At the far end of a measuring machine's longest belt, a return pulley has to be held and drawn outward to tension the belt. From the pulley's axis: the pulley is 36 mm across its flanges and 30 mm wide, it turns on a pin of 8 x 45 mm with bearings and spacers that stack to 33 mm, and a fixed plate 12 mm thick stands with its near face at 70 mm. Two M5 x 45 cap screws, 21 mm apart in line with the pin, come through that plate to pull and an M6 screw between them pushes; a guard leaves 25 mm each way along the pin, the belt pulls with up to 950 N, and the yearly need is 20.

A fork puts both ends of the pin in one piece, so the pulley can't tilt under the belt. It is milled from 6061-T6.

The slot is 33 mm wide and clamps nothing but the bearing stack, with 1.5 mm beside each pulley flange. Its floor lies 25 mm from the axis, 7 mm clear of the flanges, and its 5.5 mm corners suit a 10 mm cutter. The fork is 46 mm across, so the pin stays inside it and the guard is cleared by 2 mm a side.

Each arm is 6.5 x 20 mm. Beside the pin's hole it carries 475/(12 × 6.5) = 6 MPa.

The solid end stops at 55 mm, 15 mm short of the plate. Its two M5 threads are 25 deep, and the screws start 18 mm into them. Cap screws of this length are threaded over only their last 22 mm, which leaves 22 - 18 = 4 mm for tensioning before their plain shanks meet the fork. Screws threaded up to the head give 25 - 18 = 7 mm, so order those if the belt needs more than 4. The flat between takes the pushing screw.

CAD program (build123d, mm):

```python
"""Wide tensioner fork."""

import math
from build123d import *

END_T = 12
STUD_D = 12
STUD_PITCH = 1
NOSE_M = 22
BELT_W = 15
WIDE_W = 25
SMALL_BEARING = (8, 22, 7, 12.5)
FORK_ROOM, FORK_L, FORK_REACH, AXLES = 8, 55, 70, {BELT_W: 32, WIDE_W: 45}
BUFFER_M = 14
G18 = 9.728
THREADS = {2: 0.4, 3: 0.5, 4: 0.7, 5: 0.8, 6: 1, 8: 1.25, G18: 0.907, 10: 1.5, STUD_D: STUD_PITCH, BUFFER_M: 1.5, 16: 2, NOSE_M: 1.5, 24: 3}
X, Y, Z = Vector(1, 0, 0), Vector(0, 1, 0), Vector(0, 0, 1)
UP, DOWN = (Align.CENTER, Align.CENTER, Align.MIN), (Align.CENTER, Align.CENTER, Align.MAX)
CUT = Mode.SUBTRACT


def at(x, y, z, out=Z, along=None):
    """A place on a face: z points out of it."""
    return Location(Plane((x, y, z), x_dir=along or (Y if abs(out.X) > 0.99 else X), z_dir=out))


def grid(dx, dy, z=0):
    """Two or four places, dx by dy apart."""
    return [Pos(x, y, z) for x in sorted({-dx / 2, dx / 2}) for y in sorted({-dy / 2, dy / 2})]


def on(frames, places):
    """The places on one frame, or on each of several."""
    return [f * p for f in (frames if isinstance(frames, list) else [frames]) for p in places]


def lift(places, height):
    return [p * Pos(0, 0, height) for p in places]


def slab(x0, x1, y0, y1, z0, z1, r=0, mode=Mode.ADD):
    prism(outline([(x0, y0, r), (x1, y0, r), (x1, y1, r), (x0, y1, r)]), z0, z1, mode)


def prism(face, z0, z1, mode=Mode.ADD, taper=0):
    face = Pos(0, 0, z0) * (face if (face.normal_at().Z > 0) == (z1 > z0) else -face)
    extrude(face, abs(z1 - z0), taper=taper, mode=mode)


def rod(d, z0, z1, places=(Pos(),), mode=Mode.ADD):
    with Locations(*lift(places, z0)):
        Cylinder(d / 2, z1 - z0, align=UP, mode=mode)


def drilled(places, d, depth, point=False):
    rod(d, -depth, 0, places, CUT)
    if point:
        with Locations(*lift(places, -depth)):
            Cone(0, d / 2, d / 2 / math.tan(math.radians(59)), align=DOWN, mode=CUT)


def tapped(places, m, depth):
    """Blind threads, drilled three pitches deeper."""
    drilled(places, round(m - THREADS[m] + 0.001, 1), depth + 3 * THREADS[m], point=True)
    drilled(places, m, depth)


def outline(corners):
    """A face from its corners (x, y) or (x, y, radius)."""
    points, ends, edges = [Vector(c[0], c[1]) for c in corners], [], []
    for i, (p, c) in enumerate(zip(points, corners)):
        r = c[2] if len(c) > 2 else 0
        a, b = (points[i - 1] - p).normalized(), (points[(i + 1) % len(points)] - p).normalized()
        half = math.radians(a.get_angle(b)) / 2
        reach = r / math.tan(half)
        ends.append((p + a * reach, p + (a + b).normalized() * (r / math.sin(half) - r) if r else None, p + b * reach))
    for i, (start, middle, end) in enumerate(ends):
        edges.append(Edge.make_line(ends[i - 1][2], start))
        if middle is not None:
            edges.append(Edge.make_three_point_arc(start, middle, end))
    return Face(Wire(edges))


PULL_SCREWS = on(at(FORK_REACH + END_T, 0, 0, X), grid(0, 21))
w = WIDE_W

half, gap = (AXLES[w] + 1) / 2, (w + FORK_ROOM) / 2
with BuildPart() as p:
    slab(-12, FORK_L, -10, 10, -half, half)
    extrude(Plane.XZ * outline([(-20, -gap), (25, -gap, 5.5), (25, gap, 5.5), (-20, gap)]), 10, both=True, mode=CUT)
    drilled([Pos(0, 0, half)], SMALL_BEARING[0], 2 * half)
    tapped(lift(PULL_SCREWS, FORK_L - FORK_REACH - END_T), 5, 25)

result = p.part
```
